Each finger drive of a prosthetic hand is a cartridge: motor below, worm above. This part joins them and sits in the printed palm, in a reamed bore of 12 mm diameter and 20 mm depth. The bore ends on a ledge that has a 10.4 mm hole for the motor.

Heights from that ledge:
- 0 to 8.5 mm: the motor's flange, 9.97 mm across, to be bonded in and centred.
- 3.6 mm: an M2.5 screw comes in from the side, through the palm and into the flange.
- 8.9 to 12.9 and 15.9 to 19.9 mm: two ball bearings, 9 mm outside and 4 mm bore, clamped on the worm with a 3 mm spacer of 5.4 mm diameter between them.

The worm thrusts with up to 145 N in either direction, and none of that may reach the motor. The cartridge must slide in from above. Make 300 a year.

Worm and motor must share one axis, so every fit belongs in one turned piece. I take aluminium: a printed sleeve with walls this thin wouldn't hold bearing seats.

The outside is 11.98 mm, to slide into the 12 mm bore, and the length is 19.9 mm. Between the two bearing seats stays a land 3 mm long, bored 7.6 mm. It clears the spacer and touches only the bearings' outer rings. Whichever way the worm thrusts, one ring leans on this land; inside the ring's chamfered edge, 145 N on 10 mm² is 14 MPa.

Below, a skirt with a 10 mm bore takes the flange, with 0.03 mm of play for the adhesive. Its wall is 1 mm, and its end stands on the ledge, which carries downward thrust. A 2.55 mm cross hole lets the side screw pin skirt, flange and palm together against upward thrust.

The outside, skirt and lower seat are cut in one chucking. The lower edge and both seats' mouths have 0.3 mm lead-ins.

The model, in CadQuery:

```python
"""Drive housing. Its skirt reaches down over the motor's flange. The drive screw passes through it and takes the worm's thrust in shear; the skirt's end stands on the palm's ledge. z = 0 is level with the knuckle's axis, 25.5 mm above that ledge."""

import cadquery as cq

THREAD_END = -5.6
BEARING_D = 9
BEARING_W = 4
BEARING_SPACE = 3
BEARING_Z = THREAD_END - 2 * BEARING_W - BEARING_SPACE
HOUSING_D = 11.98
HOUSING_MOUTH_D = 10
HOUSING_LAND_D = 7.6
HOUSING_HOLE = 2.55
LEAD_IN = 0.3
FLANGE_TOP = -17
MOTOR_Z = -25.5
DRIVE_SCREW_Z = -21.9


def cylinder(d, low, high):
    return cq.Workplane("XY", origin=(0, 0, low)).circle(d / 2).extrude(high - low)


housing = (
    cylinder(HOUSING_D, MOTOR_Z, THREAD_END)
    .cut(cylinder(HOUSING_MOUTH_D, MOTOR_Z, FLANGE_TOP))
    .faces("<Z")
    .edges()
    .chamfer(LEAD_IN)
    .cut(cylinder(HOUSING_LAND_D, MOTOR_Z, THREAD_END))
)
for low, high in ((FLANGE_TOP, BEARING_Z + BEARING_W), (THREAD_END - BEARING_W, THREAD_END)):
    housing = housing.cut(cylinder(BEARING_D, low, high))
housing = (
    housing.edges("%CIRCLE")
    .filter(lambda e: abs(e.radius() - BEARING_D / 2) < 0.01 and abs(e.Center().z - (THREAD_END + BEARING_Z) / 2) > BEARING_W)
    .chamfer(LEAD_IN)
)
drive_screw = cq.Workplane("XZ", origin=(0, 0, DRIVE_SCREW_Z)).circle(HOUSING_HOLE / 2).extrude(-HOUSING_D)

result = housing.cut(drive_screw)
```
